Needed, 400 a year: the small toothed wheel on the motor that turns a robot's tool.

Measure from the motor's mounting face along its shaft. The shaft is 8 mm across and 25 mm long. It has an 11 mm shoulder that ends at 3.5 mm, and a 2 mm wide key, from 5 to 24 mm, whose top lies 4.8 mm from the axis. The belt is 3 mm pitch (3GT), 9 mm wide, with its middle at 17.6 mm. It drives an 82-tooth wheel 53.1 mm away, at 4.1:1, whose own flange stops the belt on the side away from the motor.

The motor is lowered with this part already on its shaft, through a 30 mm opening in a plate 10 mm thick. The belt is then slipped on from the shaft's free end. It must not climb towards the motor.

The motor peaks at 0.94 N m and runs at up to 4,950 rpm, reversing constantly, so the part may not work loose or creep along the shaft.

The ratio settles the teeth: 82/4.1 = 20, with a tip diameter of 18.3 mm. The belt wraps it by 112°, which keeps 6.2 teeth in mesh. At 0.94 N m they share 0.94/0.00955 = 98 N.

It is turned from 6061-T6, with milled teeth and a broached keyway, then anodised. The light metal suits constant reversing.

The hub points to the motor and stops on the shaft's shoulder. Its 7.7 mm length is what brings the teeth in line with the belt, so nobody has to measure at assembly. The toothed face is 9.8 mm wide. A 23 mm flange between teeth and hub keeps the belt off the motor, while the other end is open for slipping it on. The flange passes the 30 mm opening with 3.5 mm all round.

The key carries the torque. An M4 set screw through the 20 mm hub presses on top of the key, which takes out its play and stops the wheel from creeping. The screw goes in with threadlocker, or the constant reversing could shake it loose.

The part in FreeCAD (millimetres):

```python
"""Roll pinion. z = 0 is the open end of the teeth, 22.5 mm from the motor's mounting face; z rises towards the motor."""

import math

import FreeCAD as App
import Part
from FreeCAD import Vector

UP = Vector(0, 0, 1)
LEAD_IN = 0.5


def stepped(*steps, edge=LEAD_IN, inside=False):
    """The profile of steps (d, from z, to z), rising in z, with its outer corners chamfered."""
    points = []
    for k, (d, z0, z1) in enumerate(steps):
        r, sign = d / 2, 1 if inside else -1
        for z, way, other in ((z0, 1, steps[k - 1] if k else None), (z1, -1, steps[k + 1] if k + 1 < len(steps) else None)):
            rise = edge * 2 if other is None else sign * (other[0] / 2 - r)
            c = min(edge, rise / 2)
            points += [(r + sign * c, z), (r, z + way * c)][::way] if r and c > 0.1 else [(r, z)]
    return points


def turn(outside, inside):
    points = [Vector(r, 0, z) for r, z in outside + inside[::-1]]
    return Part.Face(Part.makePolygon(points + points[:1])).revolve(Vector(0, 0, 0), UP, 360)


shaft, key = 8, 2
teeth, pitch, bore, hub_d, hub_h = 20, 3, shaft, 20, 7.7
groove, depth, under_pitch, face = 2, 1.2, 0.76, 9.8  # 3GT: groove, depth, tip diameter under pitch diameter, face; round-ended grooves
TIP_R = 0.3  # the teeth's rounded corners, over which the belt runs in
RIM_T = 1.5
RIM_OVER = 2.5

tip_d = round(teeth * pitch / math.pi - under_pitch, 2)
pulley_length = face + RIM_T + hub_h

# Teeth from z = 0, then the flange that guides the belt on one side, then the hub.
pulley_steps = [
    (tip_d, 0, face),
    (round(tip_d + 2 * RIM_OVER), face, face + RIM_T),
    (hub_d, face + RIM_T, pulley_length),
]


def tooth_gap():
    """The radius at which a groove has its centre, and the angle from there at which the rounded corner meets the tip."""
    root, under_tip = tip_d / 2 - depth + groove / 2, tip_d / 2 - TIP_R
    return root, math.acos((root**2 + under_tip**2 - (groove / 2 + TIP_R) ** 2) / (2 * root * under_tip))


def cut_teeth(body):
    (root, angle), r, half = tooth_gap(), tip_d / 2, groove / 2
    way, centre = Vector(math.cos(angle), math.sin(angle), 0), Vector(root, 0, 0)
    corner = way * (r - TIP_R)
    flank = centre + (corner - centre).normalize() * half
    tip = way * r
    middle = corner + (flank + tip - corner * 2).normalize() * TIP_R
    outer = way * (r + 1)

    def across(p):
        return Vector(p.x, -p.y, p.z)

    edges = [
        Part.Arc(across(flank), Vector(root - half, 0, 0), flank).toShape(),
        Part.Arc(flank, middle, tip).toShape(),
        Part.LineSegment(tip, outer).toShape(),
        Part.LineSegment(outer, across(outer)).toShape(),
        Part.LineSegment(across(outer), across(tip)).toShape(),
        Part.Arc(across(tip), across(middle), across(flank)).toShape(),
    ]
    gap = Part.Face(Part.Wire(edges)).extrude(UP * face)
    return body.cut([gap.rotated(Vector(0, 0, 0), UP, k * 360 / teeth) for k in range(teeth)])


key_top = shaft / 2 + 0.4 * key
set_screw_z = pulley_length - hub_h / 2
set_screw_d = 4

part = turn(stepped(*pulley_steps, edge=0.3), stepped((bore, 0, pulley_length), inside=True))
part = cut_teeth(part)

keyway = Part.makeBox(key_top + 0.2, key, 2 * pulley_length, Vector(0, -key / 2, -pulley_length))
part = part.cut(keyway)

set_screw = Part.makeCylinder(set_screw_d / 2, (hub_d - bore) / 2 + 1, Vector(hub_d / 2, 0, set_screw_z), Vector(-1, 0, 0))
part = part.cut(set_screw)

result = part.removeSplitter()
Part.show(result)
```
